Each of the four levelling feet of a 128 kg laboratory machine needs a thread to stand in. The foot has an M8 stem that is turned to set the height and then locked by a nut from below; above it lie the machine's 2 mm steel floor and a 40 x 40 x 2 mm frame tube, both with a 10 mm hole on the stem's axis, and the part is welded to the floor's underside, 70 mm above the bench. On an uneven bench two feet may carry everything, which is 128 x 9.81 / 2 = 630 N each, and at 60 machines a year 240 pieces are wanted.

Neither the floor nor the tube can hold the foot: 2 mm of sheet gives an M8 thread only 1.6 turns. So a separate piece carries the thread, 8 mm thick, which makes 6.4 turns, about one screw diameter.

It is 40 mm square, like the tube above, so its edges lie under the tube's two upright walls and the load goes straight into them. Between those walls, 38 mm apart, it works as a short beam. At the threaded hole 32 mm of its width is left, and the stress is 630 x 38 / 4 / (32 x 8² / 6) = 18 MPa, far below the steel's 235 MPa.

S235 flat bar, 40 x 8 mm, is sawn to length, drilled and tapped, and welds to the floor without trouble. The thread goes right through, so the stem can rise into the tube as the foot is screwed in. The thread has to be masked when the frame is painted.

The part in build123d (millimetres):

```python
"""Foot plate."""

from build123d import *

RIGHT = (1, 0, 0)
BACK = (0, 1, 0)
UP = (0, 0, 1)
DOWN = (0, 0, -1)
TUBE = 40
FOOT_PLATE_T = 8
FOOT_M = 8
GAS_PORT_D = 9.73
PORT_D = 6.35
PITCH = {2.5: 0.45, 3: 0.5, 4: 0.7, 5: 0.8, 6: 1, 8: 1.25}
TAP_DRILL = {2.5: 2.05, 3: 2.5, 4: 3.3, 5: 4.2, 6: 5, 8: 6.8, PORT_D: 5.5, GAS_PORT_D: 8.8}
CUT = Mode.SUBTRACT
STANDING = (Align.CENTER, Align.CENTER, Align.MIN)
ORIGIN = (0, 0, 0)


def facing(point, way=UP, x_dir=None):
    """The place at point whose z runs along way."""
    return Plane(origin=point, z_dir=way, x_dir=x_dir or (BACK if abs(way[0]) > 0.001 and abs(way[1]) < 0.001 else RIGHT if abs(way[0]) < 0.001 else UP)).location


def span(size):
    return size if isinstance(size, (tuple, list)) else (-size / 2, size / 2)


def block(x, y, z, mode=Mode.ADD):
    """A box; each size is a pair of limits, or a length about the origin."""
    limits = [sorted(span(v)) for v in (x, y, z)]
    with Locations(tuple(a for a, _ in limits)):
        Box(*(b - a for a, b in limits), align=Align.MIN, mode=mode)


def rounds(points, way, d, length, mode=Mode.ADD):
    with Locations(*[facing(p, way) for p in points]):
        Cylinder(d / 2, length, align=STANDING, mode=mode)


def drill(points, way, d, depth):
    rounds(points, way, d, depth, CUT)


def tap(points, way, m, depth):
    """Tapped holes, with the core drilled two pitches deeper."""
    drill(points, way, m, depth)
    drill(points, way, TAP_DRILL[m], depth + 2 * PITCH[m])


with BuildPart() as plate:
    block(TUBE, TUBE, (-FOOT_PLATE_T, 0))
    tap([ORIGIN], DOWN, FOOT_M, FOOT_PLATE_T)

result = plate.part
```
